- Needed: 20 a year, for a child's prosthetic hand worn under a glove.
- Job: all four fingers as one moving piece, turned by a servo from 10 degrees back to 70 degrees closed.
- Datum: on the flexion axis, mid-palm; x toward the thumb, y to the back, z to the fingertips.
- Drive: a horn with a 6 mm hub from x 22.9 to 27.9. Its arm is 2 mm thick, flush with the hub's outer end, and reaches up to z 16.5, with an M2 screw at z 13.5.
- Free pivot: a fixed 2.5 mm pin on the axis, from the palm's face at x -16.5 to x -23.7.
- Between them the servo's corners reach 8.5 mm from the axis. Under the pivot cheek, the palm's shoulder comes up to 4.1 mm below the axis.
- The opposed thumb waits near x 16, y -62, z 15.
- Loads: 8 N at the index pad. A 30 N push on the open fingers meets a stop behind, at x -17.5 to -23.5, 12.5 to 15.5 mm above the axis, and puts 140 N on the pin.

Four curled fingers on a yoke would need many milling set-ups, and filament printing would need supports under every curl. I print the block from PA12 powder, lying on its side, so that every finger lies in the layers.

The yoke's opening is 39.9 mm wide, which leaves 0.5 mm at the pivot side. Its crossbar starts 10.5 mm above the axis and so clears the servo's corners by 2 mm. The bar is 5.5 mm high and 12.3 mm deep, with a flat back for the stop.

The pivot cheek has a reamed 2.6 mm bore, 4.2 mm long. Its 0.3 mm chamfer leaves 3.9 mm to bear the 140 N: 140 / (2.5 x 3.9) = 14 MPa. The driven cheek has a recess for the horn's arm, with 0.2 mm of play, and a hole for an M2 insert.

The fingers are 12 mm thick at a pitch of 16 mm. They bend to about 45 degrees at the middle joint and about 70 at the last, so that the index and middle tips come down on the thumb. The middle finger leans back 18 degrees first and curls further.

The model, in CadQuery:

```python
"""Finger block."""

import math
import cadquery as cq

SEAT_PLAY = 0.2  # a side, where a printed seat takes a bought part
RUNNING_GAP = 0.5  # between a yoke and the palm: the horn alone locates a yoke, and its pivot floats by this much
LEAD_IN = 0.4
SERVO_T = 9.5
HUB_D, HUB_LOW, HUB_TOP = 6, 0.7, 5.7
HORN_T, HORN_REACH, HORN_TIP_R = 2, 16.5, 2.2
HORN_ROOT_R = 2.7
HORN_SCREW_AT = 13.5
YOKE_END = 2.3  # the driven arm of a yoke stops this far from the axis
INSERT_D, INSERT_L = 3, 3  # heat-set insert M2
KNUCKLE_BORE, KNUCKLE_BORE_L, KNUCKLE_SPOT_D = 2.6, 4.2, 3.4  # where the pin runs in the cheek, and the spot face outside
SEAM = 0.3
MID_WALL = 3  # the palm's wall between this servo and the thumb's
FINGER_AXIS = cq.Vector(22.2, (MID_WALL + SERVO_T) / 2, 55.4)  # in the palm's frame; only its x counts here, where the servo's top lies
POST_X = -16.5
FINGER_D, FINGER_PITCH, INDEX_X = 12, 16, 21.4
BAR_LOW, BAR_TOP, BAR_D, BAR_EDGE = 10.5, 16, 12.3, 1
WEB_R, ROOT_Z = 1.9, 19.5
FINGERS = {  # phalanges from the root: length, angle toward the palm side
    "index": [(17, 0), (13.5, 45), (22.5, 73)],
    "middle": [(21, -18), (18.5, 53), (22, 85)],
    "ring": [(19.5, 0), (15.5, 45), (23.5, 71)],
    "little": [(11, 0), (13.5, 45), (18.5, 69)],
}
FINGERTIP = [  # share of the length, width, depth of the pad, depth of the nail side, shift toward the nail
    (0, 12, 6, 6, 0), (0.14, 12.2, 6.1, 6, 0), (0.28, 12.3, 6.2, 5.9, 0.1), (0.42, 12.4, 6.2, 5.7, 0.3), (0.56, 12.4, 6, 5.4, 0.5), (0.69, 12.3, 5.5, 5.1, 0.7),
    (0.8, 11.9, 4.8, 4.6, 0.9), (0.89, 10.8, 3.9, 3.8, 1), (0.95, 8.6, 2.8, 2.8, 1.1), (0.985, 5.4, 1.7, 1.7, 1.2), (1, 1.8, 0.55, 0.55, 1.2),
]
LITTLE_SIDE = [(-4, -19.4, 4.6, 1.6), (1, -22.9, 7, 2.2), (6, -26, 9.8, 3), (11, -28.4, 12.8, 4), (16, -30.4, 13.4, 5), (21, -31.9, 13.6, 5.8), (26, -32.9, 13.6, 6.2), (31, -33.4, 13.6, 6.3)]  # height, outer x, depth, corner radius
CHEEK_R, CHEEK_END_W, CHEEK_FILLET = 3, 8.6, 1.5
CHEEK_STEP = 1.8  # the pivot cheek's front lies this far behind the crossbar's
CHEEK_X = (POST_X - RUNNING_GAP, FINGER_AXIS.x + HUB_LOW)
OUTWARD = (1, 0, 0)
INWARD = (-1, 0, 0)


def block(x0, x1, y0, y1, z0, z1):
    return cq.Workplane().box(x1 - x0, y1 - y0, z1 - z0, centered=False).translate((x0, y0, z0))


def hole(at, along, d, depth, lead_in=LEAD_IN):
    """The room of a hole that starts at a face, with a chamfered mouth."""
    r = d / 2
    room = (
        cq.Workplane("XZ")
        .polyline([(0, -0.1), (r + lead_in + 0.1, -0.1), (r, lead_in), (r, depth), (0, depth)])
        .close()
        .revolve(360, (0, 0), (0, 1))
    )
    return room.val().moved(cq.Plane(at, (0, 1, 0), along).location)


def oval(plane, width, front, back):
    """A section of two half ellipses: width along the plane's y, front toward its +x, back toward its -x."""
    place = (plane.origin, plane.zDir, plane.xDir)
    return cq.Wire.assembleEdges([
        cq.Edge.makeEllipse(front, width / 2, *place, angle1=-90, angle2=90),
        cq.Edge.makeEllipse(back, width / 2, *place, angle1=90, angle2=270),
    ])


def rounded(z, outer, depth, corner):
    """A section of the outer side: a rounded rectangle from the outer x to the middle."""
    y = depth / 2
    outline = cq.Wire.makePolygon([(outer, -y, z), (0, -y, z), (0, y, z), (outer, y, z)], close=True)
    return outline.fillet2D(corner, outline.Vertices())


def horn_outline(z, play=0.0):
    root, tip, length = HORN_ROOT_R + play, HORN_TIP_R + play, HORN_REACH - HORN_TIP_R
    return (
        cq.Workplane("XY", origin=(0, 0, z))
        .moveTo(0, -root)
        .lineTo(length, -tip)
        .threePointArc((length + tip, 0), (length, tip))
        .lineTo(0, root)
        .close()
    )


def horn_seat():
    """What a yoke's driven arm leaves free for the horn. Origin: on the axis at the servo's top; z points away from the servo, x along the horn's arm."""
    mouth = [horn_outline(HUB_TOP + rise, SEAT_PLAY + SEAM + rise).val() for rise in (-LEAD_IN, LEAD_IN)]
    return (
        horn_outline(HUB_TOP - HORN_T, SEAT_PLAY)
        .extrude(2 * HORN_T)
        .union(cq.Solid.makeLoft(mouth, True))
        .union(cq.Workplane().circle(HUB_D / 2 + SEAT_PLAY).extrude(2 * HUB_TOP))
        .union(hole((HORN_SCREW_AT, 0, HUB_TOP - HORN_T), (0, 0, -1), INSERT_D, INSERT_L + 1, 0.2))
    )


def curl(angle):
    """The way of a phalanx that leans toward the palm side."""
    return cq.Vector(0, -math.sin(math.radians(angle)), math.cos(math.radians(angle)))


def beyond(at, angle):
    """The room past a mitre."""
    size = 4 * FINGER_D
    return cq.Workplane(cq.Plane(at, (1, 0, 0), curl(angle))).rect(size, size).extrude(size)


def finger(x, phalanges):
    """One finger above its web: mitred round phalanges and a tapering tip."""
    start = cq.Vector(x, 0, BAR_TOP + WEB_R)
    *rods, (tip, last) = [(ROOT_Z - start.z, 0), *phalanges]
    angles = [0, *(angle for _, angle in rods), last]
    mitres = [(a + b) / 2 for a, b in zip(angles, angles[1:])]
    digit = cq.Workplane()
    for (length, angle), before, after in zip(rods, mitres, mitres[1:]):
        way = curl(angle)
        end = start + way * length
        rod = (
            cq.Workplane(cq.Plane(start - way * (FINGER_D / 2), (1, 0, 0), way))
            .circle(FINGER_D / 2)
            .extrude(length + FINGER_D)
            .intersect(beyond(start, before))
            .cut(beyond(end, after))
        )
        digit = digit.union(rod)
        start = end
    sections = []
    for share, width, pad, nail, shift in FINGERTIP:
        tilt = (mitres[-1] - last) * (1 - share) ** 2  # the sections straighten up from the mitre
        plane = cq.Plane(start + curl(last) * (tip * share) + curl(last - 90) * shift, curl(last + tilt + 90), curl(last + tilt))
        sections.append(oval(plane, width, *(depth / math.cos(math.radians(tilt)) for depth in (pad, nail))))
    return digit.union(cq.Solid.makeLoft(sections))


places = [INDEX_X - k * FINGER_PITCH for k in range(len(FINGERS))]
r, half, left = FINGER_D / 2, BAR_D / 2, places[-1] - FINGER_D


def plan(height):
    """The crossbar's outline, raised from the cheeks' lower end."""
    return (
        cq.Workplane("XY", origin=(0, 0, -CHEEK_R))
        .moveTo(left, -half)
        .lineTo(INDEX_X, -half)
        .threePointArc((INDEX_X + half, 0), (INDEX_X, half))
        .lineTo(left, half)
        .close()
        .extrude(height)
    )


# a finger's foot, flaring into the webs
web_x, web_z, web_mid = r + WEB_R, BAR_TOP + WEB_R, WEB_R * math.sqrt(0.5)
root = (
    cq.Workplane("XZ")
    .moveTo(0, BAR_TOP - WEB_R)
    .lineTo(web_x, BAR_TOP - WEB_R)
    .lineTo(web_x, BAR_TOP)
    .threePointArc((web_x - web_mid, web_z - web_mid), (r, web_z))
    .lineTo(0, web_z)
    .close()
    .revolve(360, (0, 0), (0, 1))
)

# the outer side sweeps from the little finger into its cheek
flank = cq.Solid.makeLoft([rounded(*section) for section in LITTLE_SIDE])

# the yoke's opening
opening = (
    cq.Workplane()
    .box(CHEEK_X[1] - CHEEK_X[0], 2 * BAR_D, 2 * BAR_LOW)
    .edges("|Y")
    .fillet(CHEEK_FILLET)
    .translate(((CHEEK_X[0] + CHEEK_X[1]) / 2, 0, 0))
)
fingers = plan(BAR_TOP + CHEEK_R).cut(opening)
fingers = fingers.edges("|X").filter(lambda e: abs(e.Center().z - BAR_LOW) < 0.1).fillet(BAR_EDGE)

for x in places:
    fingers = fingers.union(root.translate((x, 0, 0)))
fingers = fingers.intersect(plan(ROOT_Z + 2 * CHEEK_R))
for x, phalanges in zip(places, FINGERS.values()):
    fingers = fingers.union(finger(x, phalanges))
fingers = fingers.cut(
    block(left - 1, CHEEK_X[0] + CHEEK_FILLET, -FINGER_D, FINGER_D, -CHEEK_R - 0.5, LITTLE_SIDE[-2][0]).cut(cq.Workplane(obj=flank))
)
# the webs' edges
fingers = fingers.edges("|X").filter(lambda e: abs(e.Center().z - BAR_TOP) < 0.1).fillet(BAR_EDGE / 2)

# round end of the pivot cheek
c, s = math.cos(math.radians(25)), math.sin(math.radians(25))
end_y, end_z = CHEEK_R * c, -CHEEK_R * s
fingers = fingers.cut(
    cq.Workplane("YZ")
    .moveTo(-end_y, end_z)
    .threePointArc((0, -CHEEK_R), (end_y, end_z))
    .lineTo(end_y + BAR_D * s, end_z + BAR_D * c)
    .lineTo(BAR_D, -BAR_D)
    .lineTo(-BAR_D, -BAR_D)
    .lineTo(-end_y - BAR_D * s, end_z + BAR_D * c)
    .close()
    .extrude(left)
)
fingers = fingers.cut(block(left - 1, CHEEK_X[0] + CHEEK_FILLET, -BAR_D, CHEEK_STEP - half, 0, BAR_LOW))
fingers = (
    fingers.edges()
    .filter(lambda e: abs(e.Center().y - (CHEEK_STEP - half)) < 0.01 and 0 <= e.Center().z <= BAR_LOW - 1)
    .edges("<X")
    .fillet(BAR_EDGE)  # its front blends into the flank
)

# the driven cheek tapers to the horn's hub
taper_z = BAR_LOW - CHEEK_FILLET
fingers = fingers.cut(
    cq.Workplane("YZ", origin=(INDEX_X, 0, 0))
    .polyline([
        (-BAR_D, taper_z), (-half, taper_z), (-CHEEK_END_W / 2, YOKE_END), (CHEEK_END_W / 2, YOKE_END),
        (half, taper_z), (BAR_D, taper_z), (BAR_D, taper_z - 2 * BAR_LOW), (-BAR_D, taper_z - 2 * BAR_LOW),
    ])
    .close()
    .extrude(FINGER_D)
)
fingers = fingers.cut(horn_seat().val().moved(cq.Plane((FINGER_AXIS.x, 0, 0), (0, 0, 1), (1, 0, 0)).location))

spot = (CHEEK_X[0] - KNUCKLE_BORE_L, 0, 0)
fingers = fingers.cut(hole(spot, OUTWARD, KNUCKLE_BORE, KNUCKLE_BORE_L + 1, SEAM))
fingers = fingers.cut(cq.Workplane(cq.Plane(spot, (0, 1, 0), INWARD)).circle(KNUCKLE_SPOT_D / 2).extrude(FINGER_D))

result = fingers
```
